Spilt petrol must leave the drone's tank bay without touching the belly skin, which is polycarbonate and cracks in contact with fuel. An 8 mm aluminium tube carries it down from the bay's floor. Design what surrounds the tube where it passes the skin.

The tube is vertical, 75 mm right of the aircraft's middle and 806 mm behind the nose. The floor's underside is 397 mm above the ground; the skin's outside there is at about 361.5 mm and rises gently outward. The skin has a 14 mm hole. The tube ends 34 mm or so below the belly, and drops may creep back along it or along the skin.

Outside, nothing else sits within 40 mm. Inside, a 10 mm tube runs fore and aft 21 mm from the drain's axis, and a frame stands 26 mm ahead of it. Loads are only airflow and handling. One in each aircraft, 60 a year.

The skin has to be shielded in the hole and around it, so sleeve and outer plate are one piece. PA12 stands petrol, and printing gives the curved upper face that lies on the belly without a mould.

The sleeve is 13.8 mm outside, to fit the 14 mm hole, with an 8.2 mm bore for the tube. It reaches up to the bay's floor, so no petrol can drip on the skin from inside.

Outside, a plate of 36 x 42 mm and 1.9 mm thickness covers the skin and stiffens it round the hole. A lip along its edge hangs 3 mm lower and is 2 mm wide: a drop creeping outward falls off there before it reaches the polycarbonate. A 20 mm boss with a level underside surrounds the tube. The plate's corners are rounded to 14 mm. Sleeve and plate are bonded in.

The part in build123d (millimetres):

```python
"""Drain shield. A doubler under the belly, with a drip lip round it and a sleeve up to the tank's floor for each fitting."""

import math
from bisect import bisect
from functools import cache
from build123d import *

LEFT, RIGHT = 1, -1
BOND, PLAY = 0.1, 0.2  # epoxy line between bonded pieces; across a bonded tab or tube
DRAFT = 1.5  # degrees, where a moulding meets its parting
HULL = [(0, 4, 472, 467, 463, 20), (4, 21, 485, 467, 452, 20), (15, 43, 501, 467, 438, 20), (35, 67, 520, 467, 421, 20),
        (60, 90, 538, 467, 405, 20), (100, 116, 561, 467, 388, 19), (150, 139, 584, 467, 376, 18), (220, 161, 610, 467, 367, 15),
        (300, 178, 633, 467, 363, 12), (500, 201, 674, 469, 359, 5), (800, 211, 702, 473, 357, 0), (1100, 206, 702, 477, 354, 0),
        (1400, 190, 682, 480, 351, 0), (1700, 167, 652, 483, 350, 0), (2000, 139, 622, 486, 358, 0), (2300, 111, 597, 488, 377, 0),
        (2590, 88, 578, 490, 402, 0)]
HULL_FULL = (0.58, 0.72)  # fullness of the section above and below the chine; 0.55 is an ellipse
FLOOR_T = 4
FLOOR = 401
TANK_SWAGE = (75, 20, 4)  # x, radius and depth of the grooves that stiffen its top and bottom
DRAINS = [(-TANK_SWAGE[0], 806), (-32, 1446)]
DRAIN = (8, 6)
VENT_AT = (-76, 1444)
VENT = (8, 4)
COUPLING_AT, COUPLING = (-108, 1442), (18, 6)  # the dry-break fuel coupling
BELLY_FITTINGS = [*((spot, DRAIN[0]) for spot in DRAINS), (VENT_AT, VENT[0]), (COUPLING_AT, COUPLING[0])]
SHIELDS = {"Drain shield": ((-93, -57), (788, 830), BELLY_FITTINGS[:1]), "Fuel shield": ((-132, -14), (1416, 1486), BELLY_FITTINGS[1:])}  # x, y, fittings
SHIELD_T = 2
SHIELD_LIP = 3
SHIELD_SLEEVE = 6


def cos(degrees):
    return math.cos(math.radians(degrees))


def tan(degrees):
    return math.tan(math.radians(degrees))


def faired(rows, x):
    """The row at x, on curves that pass through the given rows and never overshoot them."""
    k = min(max(bisect([r[0] for r in rows], x) - 1, 0), len(rows) - 2)
    step = rows[k + 1][0] - rows[k][0]
    t, out = (x - rows[k][0]) / step, []
    for i in range(1, len(rows[0])):
        rates = [(rows[j + 1][i] - rows[j][i]) / (rows[j + 1][0] - rows[j][0]) for j in (max(k - 1, 0), k, min(k + 1, len(rows) - 2))]
        p, q = (2 * a * b / (a + b) * step if a * b > 0 else 0 for a, b in zip(rates, rates[1:]))
        out.append((1 + 2 * t) * (1 - t) ** 2 * rows[k][i] + t * (1 - t) ** 2 * p + t * t * (3 - 2 * t) * rows[k + 1][i] + t * t * (t - 1) * q)
    return out


def steepness(rows, x):
    """For each column, how much thicker a wall is across the section than square to the surface."""
    return [math.hypot(1, b - a) for a, b in zip(faired(rows, x - 0.5), faired(rows, x + 0.5))]


def steps(a, b, count):
    return [a + (b - a) * k / count for k in range(count + 1)]


def solve(f, lo, hi):
    """Where f changes its sign between lo and hi."""
    rising = f(hi) > f(lo)
    for _ in range(30):
        mid = (lo + hi) / 2
        lo, hi = (lo, mid) if (f(mid) > 0) == rising else (mid, hi)
    return lo


def rod(start, way, d, length):
    return Solid.make_cylinder(d / 2, length, Plane(start, z_dir=way))


def bezier(poles, t):
    return tuple(sum(w * p[i] for w, p in zip(((1 - t) ** 3, 3 * t * (1 - t) ** 2, 3 * t * t * (1 - t), t ** 3), poles)) for i in (0, 1))


def hull_poles(y, wall=0):
    """Poles (x, z) of the fuselage's upper and lower quarter at y, from the parting to the chine, a wall's thickness inside the skin."""
    (w, top, chine, belly, lean), slant = faired(HULL, y), steepness(HULL, y)
    w, top, belly = w - wall * slant[0] / cos(lean), top - wall * slant[1], belly + wall * slant[3]
    start = -0.5 * bool(wall)
    return [[(start, z), (full * w, z - math.copysign(full * w * tan(DRAFT), z - chine)),
             (w - min(full * abs(z - chine), 0.5 * w) * tan(lean), chine + full * (z - chine)), (w, chine)] for z, full in zip((top, belly), HULL_FULL)]


def hull_z(x, y, below=False, wall=0):
    """Height of the fuselage's back or belly."""
    poles = hull_poles(y, wall)[below]
    return bezier(poles, solve(lambda t: bezier(poles, t)[0] - abs(x), 0, 1))[1]


def hull_half(y, wall=0):
    upper, lower = ([(x, y, z) for x, z in poles] for poles in hull_poles(y, wall))
    return Wire([Edge.make_bezier(*upper), Edge.make_bezier(*lower[::-1]), Edge.make_line(lower[0], upper[0])])


@cache
def hull_stretch(start, end):
    """A short length of that half, which a fitting sits on."""
    return Solid.make_loft([hull_half(y) for y in steps(start, end, 4)])


def on_side(shape, side):
    """A shape of the left side, or its mirror image for the right."""
    return shape if side == LEFT else shape.mirror(Plane.YZ)


def profile(corners, radius=0):
    face = Face(Wire.make_polygon(corners))
    return face.fillet_2d(radius, face.vertices()) if radius else face


def prism(corners, radius, plane=Plane.XY, reach=400):
    """A profile with round corners, right through along the plane's normal."""
    return Solid.extrude(plane.offset(-reach) * profile(corners, radius), plane.z_dir * 2 * reach)


def fitting_seat(spot, d):
    """Height of the level underside of the boss round a fitting."""
    return math.floor(hull_z(abs(spot[0]) - d / 2 - SHIELD_SLEEVE, spot[1], below=True) - SHIELD_T - 1)


name = "Drain shield"

(x0, x1), (y0, y1), fittings = SHIELDS[name]
outline = lambda inset: prism([(x0 + inset, y0 + inset), (x1 - inset, y0 + inset), (x1 - inset, y1 - inset), (x0 + inset, y1 - inset)], 14 - inset, reach=FLOOR)
belly = lambda depth: Pos(0, 0, -depth) * on_side(hull_stretch(y0 - 5, y1 + 5), RIGHT)
with BuildPart() as shield:
    add(outline(0) & belly(SHIELD_T + SHIELD_LIP))
    add(outline(SHIELD_T) - belly(SHIELD_T), mode=Mode.SUBTRACT)
    add([rod((*spot, fitting_seat(spot, d)), (0, 0, 1), d + 2 * SHIELD_SLEEVE, 20) for spot, d in fittings])
    add(belly(BOND), mode=Mode.SUBTRACT)
    add([rod((*spot, fitting_seat(spot, d)), (0, 0, 1), d + SHIELD_SLEEVE - PLAY, FLOOR - FLOOR_T - fitting_seat(spot, d)) for spot, d in fittings])
    add([rod((*spot, 300), (0, 0, 1), d + PLAY, 100) for spot, d in fittings], mode=Mode.SUBTRACT)

result = shield.part
```
